- Encloses the knee drive on the outside of an exoskeleton's left shank.
- Datum: knee axis, at the spar's inner face; x rearward, y up, z outward.
- Spar: seat at z = 4.5; M3 screws come through it at (±34, -77) and (±26.5, -150). Ribs inside its edges rise to z = 18.
- Gear housing: 45 mm to each side and above the axis; lid up to z = 47.5.
- Motor, 40 mm across, runs down the limb at z = 30. Ears on its lower end, at y = -103 to -110, reach 30 mm to each side. A brake yoke reaches z = 51.2 at y = -117.
- Brake release: a 4 mm rod at y = -117, z = 23, ending at x = 39. It swings 8° downward. A finger must reach it, but a chair must not push it.
- A second cover begins at y = -178.3.
- Above the axis, stay within 60 mm of it, since the thigh folds past.
- Carries only knocks. 40 a year.

The shape follows what lies inside, curving in two directions, with a well and bosses. At 40 a year it is printed in PETG, crown down, then sanded and painted; a mould would cost far more than the parts.

- The wall is 2.2 mm. It thins to about 1.3 mm at the head's two upper corners, near x = ±22, which is still three lines from a 0.4 mm nozzle. The crown reaches about 54.5 mm, which leaves roughly 1 mm over the brake yoke. The head is 96 mm wide, just enough for the gear housing and the wall.
- Four 8 mm bosses take threaded inserts, so the screws enter from the spar and none shows outside. Webs tie the bosses to the wall above the ribs.
- The release rod ends in a well, 32 x 15 mm, sunk in the rear wall. Its tip stays below the surface, yet stands 7 mm above the well's floor for a finger to push.
- A notch runs from the well down to the seat, so the cover goes on over the rod.
- The lower end is open toward the next cover. A 44 mm disc marks the knee axis.

The model, in build123d:

```python
"""Left shank cover."""

import functools
import math
from bisect import bisect
from itertools import accumulate
from build123d import *

RIGHT, LEFT = SIDES = (-1, 1)  # the signs of x: -1 is the cover's front, 1 its rear
SPAR_T = 4.5
SPAR_RIB = 18
HOUSING_END = -60
MOTOR_Z = 30
TIE_X = 25
MOTOR_L = 43
BELL_T = 7
BELL_TOP = MOTOR_L + BELL_T
RELEASE_Z = BELL_TOP + 7
RELEASE_L = 39
RELEASE_OFF = -7
RELEASE_TURN = 8
RELEASE_SLOT = 5
WELL_FLOOR, WELL_WALL, WELL_AT, WELL_L, WELL_W, WELL_R = 32, 1.5, (-120, 27.5), 32, 15, 4  # the finger well round it


def both(*points):
    return [(side * x, y) for x, y in points for side in SIDES]


COVER_WALL, COVER_FULL = 2.2, 4.5
COVER_HEAD = [(48, 17, 42), (47, 23.5, 44), (44, 31.5, 47.5), (39, 38, 50), (32, 43.5, 52), (24, 46.8, 53), (14, 48, 53)]
SHANK_COVER = COVER_HEAD + [(-30, 48, 53.5), (-60, 47, 53.5), (-110, 41.5, 54.5), (-145, 37.5, 53.5), (-178, 34, 48)]
KNEE_CAP_D = 44
KNEE_CAP_TOP = 56.5
SHANK_BOSSES = both((34, -77), (26.5, -150)), both((26.5, -186), (25.6, -204))
BOSS_D, BOSS_WEB, INSERT_D, INSERT_L = 8, 2.4, 4, 4
CUT, ADD, KEEP = Mode.SUBTRACT, Mode.ADD, Mode.INTERSECT


def slab(sketch, z0, z1, mode=ADD, plane=Plane.XY):
    """Extrudes a sketch from z0 to z1 over a plane."""
    return extrude(plane.offset(z0) * sketch, z1 - z0, dir=plane.z_dir, mode=mode)


def rod(d, z0, z1, at=((0, 0),), mode=ADD, plane=Plane.XY):
    with Locations(plane.offset((z0 + z1) / 2)), Locations(*at):
        Cylinder(d / 2, abs(z1 - z0), mode=mode)


def bore(d, z0, z1, at=((0, 0),), plane=Plane.XY):
    rod(d, z0, z1, at, CUT, plane)


def brick(x0, x1, y0, y1, z0, z1, mode=ADD):
    with Locations(((x0 + x1) / 2, (y0 + y1) / 2, (z0 + z1) / 2)):
        Box(abs(x1 - x0), abs(y1 - y0), abs(z1 - z0), mode=mode)


def turned(profile, at=((0, 0),), mode=ADD, plane=Plane.XY):
    """Revolves (diameter, z) corners about each point."""
    body = Solid.revolve(Face(Wire.make_polygon([(d / 2, 0, z) for d, z in profile])), 360, Axis.Z)
    add([body.moved(plane.location * Pos(x, y)) for x, y in at], mode=mode)


def outline(corners):
    """A sketch through corners (x, y) or (x, y, radius)."""
    with BuildSketch() as sketch:
        add(Face(Wire.make_polygon([(c[0], c[1], 0) for c in corners])))
        for x, y, r in (c for c in corners if len(c) > 2):
            fillet(sketch.vertices().sort_by_distance((x, y, 0))[0], r)
    return sketch.sketch


def polar(r, angle):
    return r * math.cos(math.radians(angle)), r * math.sin(math.radians(angle))


def section(x, y0, y1, z0, z1, n, mid):
    """The outline across X at x: y0 to y1 wide at height mid, z0 to z1 high. n: 2 an ellipse, 3 full, 6 nearly square."""
    y, half, edges = (y0 + y1) / 2, (y1 - y0) / 2, []
    for high in (z1 - mid, z0 - mid):
        if abs(high) < 1e-6:
            edges.append(Edge.make_line((x, y1, mid), (x, y0, mid)))
            continue
        turns = [k * math.pi / 400 for k in range(401)]
        rise = [abs(math.sin(t)) ** (2 / n) if 0 < k < 400 else 0 for k, t in enumerate(turns)]
        fine = [Vector(x, y + half * math.copysign(abs(math.cos(t)) ** (2 / n), math.cos(t)), mid + high * r) for t, r in zip(turns, rise)]
        run = [0, *accumulate((b - a).length for a, b in zip(fine, fine[1:]))]
        spots = [(bisect(run, s := run[-1] * k / 12) - 1, s) for k in range(1, 12)]
        points = [fine[0], *(fine[i] + (fine[i + 1] - fine[i]) * ((s - run[i]) / (run[i + 1] - run[i])) for i, s in spots), fine[-1]]
        ways = [Vector(0, 0, way * high).normalized() * (run[-1] / 12) for way in (1, -1)]
        edges.append(Edge.make_spline(points, ways, parameters=list(range(13)), scale=False))
    return Wire(edges)


def rounded(row, depth, how):
    """Rows that close an end over depth: a "dome", or "flat" with an edge of that radius."""
    x, y0, y1, z0, z1, n, mid = row
    y, out = (y0 + y1) / 2, []
    for f in (0.12, 0.2, 0.3, 0.4, 0.5, 0.6, 0.7, 0.8, 0.87, 0.93, 0.97, 0.99, 1):
        g, edge = (f, 0) if how == "dome" else (1, abs(depth) * (1 - f))
        out.append((x + depth * (1 - math.sqrt(1 - f * f)), y + (y0 - y) * g + edge, y + (y1 - y) * g - edge, mid + (z0 - mid) * g + edge, mid + (z1 - mid) * g - edge, n, mid))
    return out


def even(rows):
    """Rows at even steps, on curves that pass through the given ones and never overshoot them."""
    steps = [math.hypot(b[0] - a[0], max(abs(v - u) for u, v in zip(a[1:5], b[1:5]))) for a, b in zip(rows, rows[1:])]
    rates = [[(v - u) / h for u, v in zip(a, b)] for a, b, h in zip(rows, rows[1:], steps)]
    slopes = [rates[0], *([2 * p * q / (p + q) if p * q > 0 else 0 for p, q in zip(a, b)] for a, b in zip(rates, rates[1:])), rates[-1]]
    out, count = [], min(max(round(sum(steps) / 7), 12), 40)
    for i in range(count):
        s, k = i * sum(steps) / (count - 1), 0
        while k < len(steps) - 1 and s > steps[k]:
            s, k = s - steps[k], k + 1
        t, h = s / steps[k], steps[k]
        out.append([(1 + 2 * t) * (1 - t) ** 2 * a + t * (1 - t) ** 2 * h * p + t * t * (3 - 2 * t) * b + t * t * (t - 1) * h * q for a, b, p, q in zip(rows[k], rows[k + 1], slopes[k], slopes[k + 1])])
    return out


def body(rows, start=None, end=None, at=Plane.XY):
    """A smooth solid along X through rows (x, y0, y1, z0, z1, n, mid); start and end round its ends."""
    rows = [(*r[:6], r[6] if len(r) > 6 else (r[3] + r[4]) / 2) for r in rows]
    if start:
        rows = rounded(rows[0], *start) + rows[1:]
    if end:
        rows = rows[:-1] + rounded(rows[-1], -end[0], end[1])[::-1]
    return Solid.make_loft([at * section(*r) for r in even(rows)])


ALONG_Y = Plane((0, 0, 0), x_dir=(0, 1, 0), z_dir=(0, 0, 1))


def vault(rows, foot, n):
    """A body along y on a flat foot, through rows (y, half width, crown)."""
    return body([(y, -half, half, foot, crown, n, foot) for y, half, crown in sorted(rows)], at=ALONG_Y)


def hollow(rows, wall, low, high):
    """The rows of the room inside a vault: its ends lie in by low and high, or run out where these are negative."""
    rows, out = sorted(rows), []
    for k, (y, half, crown) in enumerate(rows):
        a, b = rows[max(k - 1, 0)], rows[min(k + 1, len(rows) - 1)]
        across, up = (wall * min(math.hypot(1, (b[i] - a[i]) / (b[0] - a[0])), 1.8) for i in (1, 2))
        out.append((y, half - across, crown - up))
    first, last = rows[0][0] + low, rows[-1][0] - high

    def at(y):
        a, b = next((p for p in zip(out, out[1:]) if y <= p[1][0]), out[-2:])
        return (y, *(u + (v - u) * (y - a[0]) / (b[0] - a[0]) for u, v in zip(a[1:], b[1:])))
    return [at(first), *(r for r in out if first + 1 < r[0] < last - 1), at(last)]


def cover(rows, bosses, low, high):
    """A shell that sits on its spar, with bosses for heat-set inserts; webs tie them to its wall above the spar's ribs."""
    room = vault(hollow(rows, COVER_WALL, low, high), SPAR_T - 1, COVER_FULL)
    with BuildPart(mode=Mode.PRIVATE) as posts:
        rod(BOSS_D, SPAR_T, 60, bosses)
        for x, y in bosses:
            brick(x, math.copysign(60, x), y - BOSS_WEB / 2, y + BOSS_WEB / 2, SPAR_RIB + 1, 60)
        add(vault(hollow(rows, COVER_WALL / 2, low, high), SPAR_T - 2, COVER_FULL), mode=KEEP)
    with BuildPart() as shell:
        add(vault(rows, SPAR_T, COVER_FULL))
        add(room, mode=CUT)
        add(posts.part)
        bore(INSERT_D, SPAR_T, SPAR_T + INSERT_L + 3, bosses)
    return shell.part


def well_outline(margin=0):
    with BuildSketch() as well, Locations(WELL_AT):
        RectangleRounded(WELL_L + 2 * margin, WELL_W + 2 * margin, WELL_R + margin)
    return well.sketch


def with_well(shell, rows):
    """A cover with the well in its rear wall that guards the brake's hand release, and the notch by which it goes over the lever"""
    top, high = HOUSING_END - RELEASE_Z + RELEASE_SLOT / 2, MOTOR_Z + RELEASE_OFF + RELEASE_SLOT / 2
    end = top - RELEASE_SLOT - polar(RELEASE_L, RELEASE_TURN)[1]
    with BuildPart(mode=Mode.PRIVATE) as cup:
        slab(well_outline(WELL_WALL), WELL_FLOOR - WELL_WALL, 60, plane=Plane.YZ)
        add(vault(hollow(rows, COVER_WALL / 2, 1, 2), SPAR_T - 2, COVER_FULL), mode=KEEP)
    with BuildPart() as part:
        add(shell)
        add(cup.part)
        slab(well_outline(), WELL_FLOOR, 60, CUT, Plane.YZ)
        slab(outline([(top, 0), (top, high, 2), (end, high, 2), (end, 0)]), TIE_X, 60, CUT, Plane.YZ)
    return part.part


@functools.cache
def make_shank_cover_left():
    with BuildPart() as shell:
        add(cover(SHANK_COVER, SHANK_BOSSES[0], -1, COVER_WALL - 0.2))
        turned([(0, 51.6), (KNEE_CAP_D, 51.6), (KNEE_CAP_D, KNEE_CAP_TOP - 1.5), (KNEE_CAP_D - 4, KNEE_CAP_TOP), (0, KNEE_CAP_TOP)])
    return with_well(shell.part, SHANK_COVER)


result = make_shank_cover_left()
```
